Datum: centre of the underside, x along the table, y to the rear.
- Lower half of a suction table that holds flat parts under a roller.
- On top: a 6 mm perforated plate, 950 x 430 mm, held by M5 screws. Its two hole fields, each 400 x 360 mm, are centred at x ±231 and need separate suction at 0.12 bar.
- Below: two supports 16 mm wide, at x ±322, from y -85 to 155, with M6 threads at y -65 and 135.
- Hoses: one G3/4 fitting for each field, from below, at x ±172, y -125.
- Front edge: two locating brackets at x ±294, each 84 mm long and standing from 1 to 17 mm up, with two M5 screws 68 mm apart, 9 mm up. Customers' own stops fix there too.
- Load: 400 N anywhere on top. Sag at most 0.2 mm.
- Travels at 500 mm/s, so weight counts.
- 20 a year.

I mill it from one 6061 plate, faced on both sides to 31 mm. Two pockets, 432 x 380 and 24 mm deep, make the plenums and take the weight from 34 to about 14 kg.

Between the supports it spans 644 mm. Floor, side walls and ribs together have about 390,000 mm⁴, so 400 N bends it 0.08 mm in the middle and 0.09 mm at an end, before the top plate helps. On a front corner the same load also twists it: the open base alone by another 0.35 mm, which misses the 0.2 mm. The screwed-on top closes it to a box and cuts the twist to about 0.02 mm, but the 7 mm floor also bends between the front wall and the supports, which these sums leave out. Load a front corner of the first table with 400 N and measure the sag before more are made.

Four ribs in each pocket keep the top's free span to 82 mm. They stop 14 mm short of the ends, so air reaches the hose from every lane. The 7 mm floor takes the hose threads and the four M6 screws, whose heads lie inside the plenums.

A groove 4.6 x 2.4 mm round each pocket holds a sealing cord, with the eighteen M5 holes outside it. The 25 mm front wall leaves room for blind threads: M5 for the brackets and nine M6 for customers' stops. The nine sit at x 0, ±105, ±210, ±360 and ±420. An even pitch of 105 mm would put two at ±315, where the brackets cover the lowest 0.9 mm of each and no screw goes in. At ±360 the holes' edges are 21 mm clear of the brackets.

The part in CadQuery (millimetres):

```python
"""Table base."""

import cadquery as cq


def pm(half, middle=0):
    return (middle - half, middle + half)


def row(pitch, count, middle=0):
    return tuple(middle + pitch * (k - (count - 1) / 2) for k in range(count))


def grid(xs, ys):
    return [(x, y) for x in xs for y in ys]


T16 = 15.88
PITCH = {3: 0.5, 4: 0.7, 5: 0.8, 6: 1, 8: 1.25, 10: 1.5, 12: 1.75, 16: 2}
CORE = {3: 2.5, 4: 3.3, 5: 4.2, 6: 5, 8: 6.8, 10: 8.5, 12: 10.2, 16: 14}
CLEAR = {3: 3.4, 4: 4.5, 5: 5.5, 6: 6.6, 8: 9, 10: 11}
G34 = 26.44
Y_RAIL_X = 322
HOSE_X = 172
HOSE_Y = 130
SADDLE_Y = 290
RISER_TOP_YS = pm(100)
TABLE_L = 950
TABLE_W = 430
TABLE_Y = 255
BASE_T = 31
ZONE_XS, ZONE_L, ZONE_W, ZONE_DEPTH, ZONE_R = pm(231), 432, 380, 24, 12  # two plenums
RIB_YS, RIB_L, RIB_W = pm(45) + pm(105), 404, 8
SEAL_W, SEAL_DEPTH, SEAL_LAND = 4.6, 2.4, 3
TABLE_SCREWS = grid(row(182, 6), pm(206)) + grid(pm(465) + (0,), pm(70))
TABLE_BOLTS = grid(pm(Y_RAIL_X), pm(RISER_TOP_YS[1], SADDLE_Y - TABLE_Y))
EDGE_HOLE_XS, EDGE_HOLE_Z = row(105, 5) + pm(360) + pm(420), 19  # for customers' stops, clear of the locating brackets
HOSE_TAILS = grid(pm(HOSE_X), (HOSE_Y - TABLE_Y,))
PIN_BRACKET_XS, PIN_BRACKET_Z = pm(294), 1
PIN_BRACKET_HOLES = [(x + dx, PIN_BRACKET_Z + T16 / 2) for x in PIN_BRACKET_XS for dx in pm(34)]

TOP = cq.Workplane("XY", origin=(0, 0, BASE_T))
FRONT = cq.Workplane("XZ", origin=(0, -TABLE_W / 2, 0))


def tap(body, face, places, m, depth):
    """Blind tapped holes, drilled three pitches deeper."""
    return (
        body.copyWorkplane(face)
        .pushPoints(places)
        .cboreHole(CORE[m], m, depth, depth + 3 * PITCH[m])
    )


def zone(x, grow, depth):
    return (
        cq.Workplane("XY", origin=(x, 0, BASE_T))
        .rect(ZONE_L + 2 * grow, ZONE_W + 2 * grow)
        .extrude(-depth)
        .edges("|Z")
        .fillet(ZONE_R + grow)
    )


base = (
    cq.Workplane("XY")
    .box(TABLE_L, TABLE_W, BASE_T, centered=(True, True, False))
    .edges("|Z")
    .fillet(2)
)

for x in ZONE_XS:
    # plenums, with ribs that carry the top
    ribs = (
        cq.Workplane("XY", origin=(x, 0, BASE_T))
        .pushPoints([(0, y) for y in RIB_YS])
        .slot2D(RIB_L, RIB_W)
        .extrude(-ZONE_DEPTH)
    )
    base = base.cut(zone(x, 0, ZONE_DEPTH).cut(ribs))
    # grooves for the cord seals
    base = base.cut(zone(x, SEAL_LAND + SEAL_W, SEAL_DEPTH).cut(zone(x, SEAL_LAND, SEAL_DEPTH)))

base = base.copyWorkplane(TOP).pushPoints(HOSE_TAILS).hole(G34)
base = base.copyWorkplane(TOP).pushPoints(TABLE_BOLTS).hole(CLEAR[6])
base = tap(base, TOP, TABLE_SCREWS, 5, 12)
base = tap(base, FRONT, grid(EDGE_HOLE_XS, (EDGE_HOLE_Z,)), 6, 10)
base = tap(base, FRONT, PIN_BRACKET_HOLES, 5, 12)

result = base
```
